A plastic drive-bay blank needs a part that closes its bay to radio noise up to 3 GHz, with no opening over 5 mm, and lets air through. It sits between a tray's front wall and a bezel. From the wall's centre, 7.8 mm above the bay floor, the bay's left side is at x = −38 and the neighbour above at z = 8.2; the right end belongs to a latch. The bezel's neck spans x −36.9 to 37.4 and z −7.3 to 6.9, and runs 6.4 mm forward to a step up to ±37.8 and ±7.8. Its rear edges are chamfered 0.5 mm, all but the right one. Posts of 1.8 mm stand at (−32.3, ±3.85), (−17.8, 3.85), (−5.2, 0.4) and (31.4, ±3.85). The wall's hexagonal vents, 3 mm across flats, lie at x = 4.45k: k = −6, −5, −3 and −1 to 5 at z = 3.85; −6 to 5 without −2 at z = −3.85; and the latter plus a half at z = 0. It must survive being pressed level with the bezel. Yearly need: 200,000.

Contact has to be springy, since the gaps vary, so I bend fingers from the same sheet that carries the vents. A progressive die makes it from full-hard 301 stainless, 0.05 mm thick. Pressed level with the bezel, a finger gives 0.6 mm over a 3.9 mm leaf: 1.5 × 190,000 × 0.05 × 0.6/3.9² = 560 MPa, below the 965 MPa yield. Twice the thickness would pass it. Along the top and left, the tips start 0.5 mm above the neck and land on it, which adds stress, so a press test is needed.

Fifteen arched fingers run along the top, with one flat tab among them, and four wrap the left end. Slots 0.8 mm wide and 4.7 mm long part them. A bar ties the tips so that they can't snag. The bottom is a plain flange, bowed 0.16 mm below the bay floor's level to touch it, with its edge turned in.

A bare latch end would leave a slit 16 mm high between the plate and the bay's right side. Three fingers 1.6 mm wide break it up, 3.2 mm apart and at most 3.9 mm from the next contact round the corners. They pass above, between and below the latch's two teeth, which take up 1.3 to 3.6 mm either side of z = 0, so no bar can tie their tips. Instead these turn in to 0.1 mm above the neck's level, and dip into the latch's window when pressed. The neck is closer to the bay here, so the arch is lower. Level with the bezel, it gives 0.56 mm over 3.75 mm: 1.5 × 190,000 × 0.05 × 0.56/3.75² = 570 MPa. I ask the bezel's designer to chamfer the neck's right rear edge 0.5 mm as well, for the bend of these fingers.

A tab 3.3 mm wide would leave 5.3 mm between contacts. So it is 2.5 mm wide, with the finger rows 1 mm off on each side: 2.5 + 2 × 1 = 4.5 mm. That leaves the 4.7 mm slots as the longest openings, within the 5 mm allowed.

CAD program (CadQuery, mm):

```python
"""EMI shield."""

from math import copysign, cos, radians, sin
import cadquery as cq

VENT_AF, VENT_PITCH = 3, 4.45
ROW = VENT_PITCH * sin(radians(60))
VENT_ROWS = {ROW: [-6, -5, -3, *range(-1, 6)], 0: [k + 0.5 for k in range(-6, 6) if k != -2], -ROW: [k for k in range(-6, 6) if k != -2]}
VENTS = [(k * VENT_PITCH, z) for z, row in VENT_ROWS.items() for k in row]
END_POST_X, WEB_POST_X, MID_POST_X, LATCH_POST_X = -32.3, -4 * VENT_PITCH, -5.2, 31.4
END_POSTS = [(END_POST_X, ROW), (END_POST_X, -ROW)]
LATCH_POSTS = [(LATCH_POST_X, ROW), (LATCH_POST_X, -ROW)]
WEB_POST, MID_POST = (WEB_POST_X, ROW), (MID_POST_X, 0.4)
POSTS = [*END_POSTS, WEB_POST, MID_POST, *LATCH_POSTS]
POST_HOLE = 1.9
POST_SLOT = 2.3
NECK_X = (-36.9, 37.4)
NECK_TOP = 6.9
SHEET, BEND_R = 0.05, 0.5
PLATE_X, PLATE_LOW, PLATE_TOP = (NECK_X[0] + BEND_R, 36.9), -6.9, NECK_TOP - BEND_R  # where the bends begin
FINGER = [(57, BEND_R, 2.2), (68, 2, 0.8), (-35, BEND_R, 0.3)]
FLAT_TAB = [(90, BEND_R, 4.7)]
FLANGE = [(70, BEND_R, 1.5), (20, BEND_R, 2), (20, BEND_R, 1.7)]  # bows 0.16 under the floor; its edge is turned in to the neck
FINGER_PITCH, SLOT_W, SLOT_ENDS, ROW_END = 4.75, 0.8, (1, 0.85), 36.7  # slots end so far from a finger's root and tip
TAB, TAB_GAP = (-3.6, -1.1), 1  # keeps the fingers beside it 4.5 apart
FINGER_ROWS = [(-ROW_END, TAB[0] - TAB_GAP), (TAB[1] + TAB_GAP, ROW_END)]
TOP_SLOTS = [k * FINGER_PITCH for k in range(-7, 8) if k not in (-1, 0)]
END_ROW, END_SLOTS = 5.8, [-3, 0, 3]  # fingers round the plain end
LATCH_FINGER = [(70, BEND_R, 2.4), (55, 2, 0.8)]  # lower, as the neck is closer to the bay here
LATCH_ROWS = [(-5.6, -4), (-0.8, 0.8), (4, 5.6)]  # clear of the latch's teeth


def ahead(station, distance):
    """Station so far straight on from another."""
    x, y, way = station
    return x + distance * sin(way), y + distance * cos(way), way


def arc_length(angle, radius):
    """Length of a bend along the middle of the sheet."""
    return abs(radians(angle)) * (radius + SHEET / 2)


def strip_line(bends):
    """Middle line of a flange of the shield: x toward the bezel, y outward from the plate's edge.

    Each station is (x, y, way), with the way turned from y toward x; a bend has one at its middle and one at its end.
    """
    line = [(SHEET / 2, 0, 0)]
    for angle, radius, straight in bends:
        r = copysign(radius + SHEET / 2, angle)
        for _ in range(2):
            x, y, way = line[-1]
            turned = way + radians(angle / 2)
            line.append((x + r * (cos(way) - cos(turned)), y + r * (sin(turned) - sin(way)), turned))
        line.append(ahead(line[-1], straight))
    return line


def strip(plane, offset, line, width):
    """Closed outline of a strip round its middle line."""
    left = [(x - width / 2 * cos(way), y + width / 2 * sin(way), way) for x, y, way in line]
    right = [(x + width / 2 * cos(way), y - width / 2 * sin(way), way) for x, y, way in line]
    points = left + right[::-1]
    outline = cq.Workplane(plane).workplane(offset=offset).moveTo(*points[0][:2])
    i = 1
    while i < len(points):
        if points[i][2] == points[i - 1][2]:
            outline = outline.lineTo(*points[i][:2])
            i += 1
        else:
            outline = outline.threePointArc(points[i][:2], points[i + 1][:2])
            i += 2
    return outline.close()


top = cq.Plane(origin=(0, 0, PLATE_TOP), xDir=(0, 1, 0), normal=(1, 0, 0))
bottom = cq.Plane(origin=(0, 0, PLATE_LOW), xDir=(0, 1, 0), normal=(-1, 0, 0))
end = cq.Plane(origin=(PLATE_X[0], 0, 0), xDir=(0, 1, 0), normal=(0, 0, 1))
latch_end = cq.Plane(origin=(PLATE_X[1], 0, 0), xDir=(0, 1, 0), normal=(0, 0, -1))
finger, tab, flange = strip_line(FINGER), strip_line(FLAT_TAB), strip_line(FLANGE)
latch_finger = strip_line(LATCH_FINGER)

shield = (
    cq.Workplane("XY")
    .box(PLATE_X[1] - PLATE_X[0], SHEET, PLATE_TOP - PLATE_LOW, centered=False)
    .translate((PLATE_X[0], 0, PLATE_LOW))
)
vents = (  # in line with the tray's
    cq.Workplane("XZ")
    .transformed(rotate=(0, 0, 90))  # corners up and down
    .pushPoints([(z, -x) for x, z in VENTS])
    .polygon(6, VENT_AF / cos(radians(30)))
    .extrude(SHEET, both=True)
)
post_slots = (
    cq.Workplane("XZ")
    .pushPoints([post for post in POSTS if post != MID_POST])
    .slot2D(POST_SLOT, POST_HOLE)
    .extrude(SHEET, both=True)
)
mid_hole = cq.Workplane("XZ").moveTo(*MID_POST).circle(POST_HOLE / 2).extrude(SHEET, both=True)
shield = shield.cut(vents).cut(post_slots).cut(mid_hole)

for plane, line, (start, stop) in (*[(top, finger, row) for row in FINGER_ROWS], (top, tab, TAB),
                                   (end, finger, (-END_ROW, END_ROW)), (bottom, flange, (-ROW_END, ROW_END)),
                                   *[(latch_end, latch_finger, row) for row in LATCH_ROWS]):
    shield = shield.union(strip(plane, start, line, SHEET).extrude(stop - start))

# Slots part the fingers; a bar ties their tips so that they can't snag
slot = [
    ahead(finger[2], SLOT_ENDS[0] - arc_length(*FINGER[0][:2])),
    *finger[3:6],
    ahead(finger[6], FINGER[2][2] + arc_length(*FINGER[2][:2]) - SLOT_ENDS[1]),
]
for plane, offset in [*[(top, x) for x in TOP_SLOTS], *[(end, z) for z in END_SLOTS]]:
    shield = shield.cut(strip(plane, offset, slot, 2 * SHEET).extrude(SLOT_W / 2, both=True))

result = shield
```
